- A mower's cutting deck is raised by bell cranks. This part is the bearing in which one crank pivots on the frame's side rail.
- The rail is 40 mm square tube with a 2.5 mm wall; it can be drilled to suit.
- The crank is a pair of plates, 68 mm apart inside and central on the rail. Between them an M10 bolt clamps a greased steel sleeve, 15.9 mm in diameter and 67.4 mm long, which turns with the crank.
- The crank swings 44 degrees, slowly, a few times an hour.
- Worst load: 2.2 kN across the pivot, and 40 N m of tilt, because the deck hangs 36.5 mm to one side of the rail's middle.
- Mud and water; greased at service.
- Needed: 1,200 a year.

The tilt matters more than the direct load, so the bush runs almost the full width between the crank plates, not just through the rail. At 66.4 mm it leaves 0.5 mm at each end of the clamped sleeve, and the crank turns without rubbing. Direct pressure is 2,200 / (16 × 65) = 2.1 MPa, and the tilt adds 6 × 40,000 / (16 × 65²) = 3.6 MPa at the ends, which greased steel on steel bears at this slow swing. The bush has no grease hole, and the plates cover its ends, so at service the crank is taken off and the sleeve drawn out and greased.

It is turned from S235 bar, which welds readily to the rail. The outside is 22 mm, for a 3 mm wall round the 16 mm bore. It passes through both rail walls and is welded to them, so the thin tube isn't left to carry the pin on its edges. Welding pulls the bore out of round, so it is first bored to 15.7 mm only, and reamed to the 16 mm drawn here afterwards. Both ends have 0.5 mm chamfers inside and out.

CAD program (OpenSCAD, mm):

```openscad
// Rail bush.

$fn = 96;

fork_play = 0.6;  // the crank's plates are so much further apart than the sleeve is long, until the bolt draws them in
crank_gap = 68;
rail_bush_d = 22;
pivot_d = 16;
link_float = 0.5;

pivot_l = crank_gap - fork_play;
rail_bush_l = pivot_l - 2 * link_float;

// (radius, z)
function bush_profile(d, bore, length, edge = 0.5) = [
    [bore / 2 + edge, 0],
    [d / 2 - edge, 0],
    [d / 2, edge],
    [d / 2, length - edge],
    [d / 2 - edge, length],
    [bore / 2 + edge, length],
    [bore / 2, length - edge],
    [bore / 2, edge]
];

rotate_extrude()
    polygon(bush_profile(rail_bush_d, pivot_d, rail_bush_l));
```
